- Holds one gearmotor of a small rover in its cast-in seat, keeps drips and slush off it, and lets it be replaced from the wheel side.
- Datum: centre of the gearbox's front face; z outward along the axle, y up (mm).
- Motor: 12 wide, 10 high, z 0 to -24, with 3 mm solder tags behind. Two 1.4 leads leave upward, with slack to draw the motor out.
- Body: side face at z -29; round pocket, 30 across, floor at z -56, with a groove 6 wide reaching 21 above the axis. Resin is poured round the part, after hot-melt glue has closed the wire hole round the leads and covered the motor's set screw.
- Turning hub: cup bore 20, from z -8 to 0.5; silicone grease fills the gap round the part. With the hub on, tools reach in only between it and the body, z -29 to -8.
- Wheel load 44 N upward at z 6; 0.12 Nm about the axle; 2.5 N along it.
- -20 to 30 °C. 10 a year.

The wheel's load tries to tilt the motor, so two lands take it without play: one over the gearbox, one under the can's end. The front land meets only the gearbox's front plate, 1.5 mm thick, and the mouth's chamfer takes 0.3 mm of that. It carries 44 × 27.5 / 20.6 = 59 N on 12 × 1.2 mm, about 4.1 MPa, which is little for PA12. Elsewhere the seat has 0.3 mm of play. The lands are drawn to the motor's own height, closer than sintering holds, so the front one is filed until the motor just slides in, or shimmed if it is loose.

The part is sintered in PA12, whose powder leaves by the mouth and the 5 mm wire hole. The outside is 18 × 16 mm, so it cannot turn in the resin. Bending at the body's face is 44 × 35 / 615 = 2.5 MPa. A 24 × 22 flange at the rear stops it pulling out and centres it in the pocket, and a 5.7 mm key sets it upright in the groove.

The front 9 mm is a round nose, 19 across, which leaves 0.5 mm to the hub's cup and 1.4 mm of wall at the seat's corners.

A boss 22 mm from the mouth, clear of body and wheel, takes an M2 insert for the motor's set screw. Two ribs stop the motor at 24 mm.

The model, in build123d:

```python
"""Sheath."""

from build123d import *

GROOVE_W = 6
MOTOR_W = 12
MOTOR_H = 10
GEARBOX_L = 9
CAN_L = 15
MOTOR_L = GEARBOX_L + CAN_L
LOCK_D = 2
LOCK_INSERT = 3
SET_PLAY, INSERT_OVER = 0.2, 1  # by which the screw's hole and the insert's body are wider than the thread
INSERT_BITE = 0.1  # the hole is this much under the body, and 0.5 under the knurl, which melts into the wall and is not drawn
SHEATH_W, SHEATH_H, SHEATH_L, SHEATH_R = 18, 16, 56, 1.2
NOSE_D, NOSE_L = 19, 9  # round, it carries the gearbox into the hub's cup
FLANGE_W, FLANGE_H, FLANGE_T, FLANGE_R = 24, 22, 2.5, 3.5  # its corners centre it in the pocket
KEY_W, KEY_UP = GROOVE_W - 0.3, 17  # on the flange; the groove clocks it
MOTOR_PLAY = 0.3
EDGE_BREAK = 0.3
ROOM_W, ROOM_H = MOTOR_W + MOTOR_PLAY, MOTOR_H + 2 * MOTOR_PLAY  # for the motor and its leads; the floor is level from the rear wall to the mouth
LAND_W, FRONT_LAND, REAR_LAND = 6.5, 3, 5  # the wheel's load presses the gearbox up on one land and the can's end down on the other
STOP_W, STOP_T = 10.4, 1.5  # between the two ribs that the motor stops on
LOCK_AT = MOTOR_L - 2  # set screw, from the mouth: over the rear land, where the brush cap backs the can
LOCK_BOSS_D, LOCK_BOSS_H = 6.5, 1
LOCK_TOP = SHEATH_H / 2 + LOCK_BOSS_H
WIRE_AT, WIRE_HOLE = SHEATH_L - 7, 5
UP = (Align.CENTER, Align.CENTER, Align.MIN)
DOWN = (Align.CENTER, Align.CENTER, Align.MAX)


def upright(z, y=0):
    """A level plane at height y, with its origin at z along the axle."""
    return Plane((0, y, z), x_dir=(1, 0, 0), z_dir=(0, 1, 0))


def sheath_solid():
    """The sheath's outside; z = 0 is its mouth."""
    with BuildPart() as sheath:
        Cylinder(NOSE_D / 2, NOSE_L, align=DOWN)
        chamfer(sheath.faces().sort_by(Axis.Z)[-1].edge(), EDGE_BREAK)
        with BuildSketch(Plane.XY.offset(-SHEATH_L)):
            RectangleRounded(SHEATH_W, SHEATH_H, SHEATH_R)
        extrude(amount=SHEATH_L - NOSE_L)
        with BuildSketch(Plane.XY.offset(-SHEATH_L)):
            RectangleRounded(FLANGE_W, FLANGE_H, FLANGE_R)
            Rectangle(KEY_W, KEY_UP, align=(Align.CENTER, Align.MIN))
        extrude(amount=FLANGE_T)
        with Locations(upright(-LOCK_AT, SHEATH_H / 2)):
            Cylinder(LOCK_BOSS_D / 2, LOCK_BOSS_H, align=UP)
    return sheath.part


with BuildPart() as sheath:
    add(sheath_solid())
    Box(ROOM_W, ROOM_H, SHEATH_L - FLANGE_T, align=DOWN, mode=Mode.SUBTRACT)  # N20 seat, and behind it the leads' room
    with Locations((0, (MOTOR_H + MOTOR_PLAY) / 2)):  # the land over the gearbox
        Box(ROOM_W, MOTOR_PLAY, FRONT_LAND, align=DOWN)
    chamfer(sheath.faces().sort_by(Axis.Z)[-1].inner_wires()[0].edges(), EDGE_BREAK)
    with BuildSketch(Plane((0, -ROOM_H / 2, -MOTOR_L), x_dir=(0, 0, 1), z_dir=(-1, 0, 0))):  # the land under the can, with its ramp
        Polygon((0, 0), (REAR_LAND + 4 * MOTOR_PLAY, 0), (REAR_LAND, MOTOR_PLAY), (0, MOTOR_PLAY), align=None)
    extrude(amount=LAND_W / 2, both=True)
    with Locations((0, 0, -MOTOR_L)):
        with GridLocations((ROOM_W + STOP_W) / 2, 1, 2, 1):
            Box((ROOM_W - STOP_W) / 2, ROOM_H, STOP_T, align=DOWN)
    with Locations(upright(-LOCK_AT, LOCK_TOP)):
        CounterBoreHole((LOCK_D + SET_PLAY) / 2, (LOCK_D + INSERT_OVER - INSERT_BITE) / 2, LOCK_INSERT, LOCK_TOP)
    with Locations(upright(-WIRE_AT)):
        Cylinder(WIRE_HOLE / 2, SHEATH_H, align=UP, mode=Mode.SUBTRACT)

result = sheath.part
```
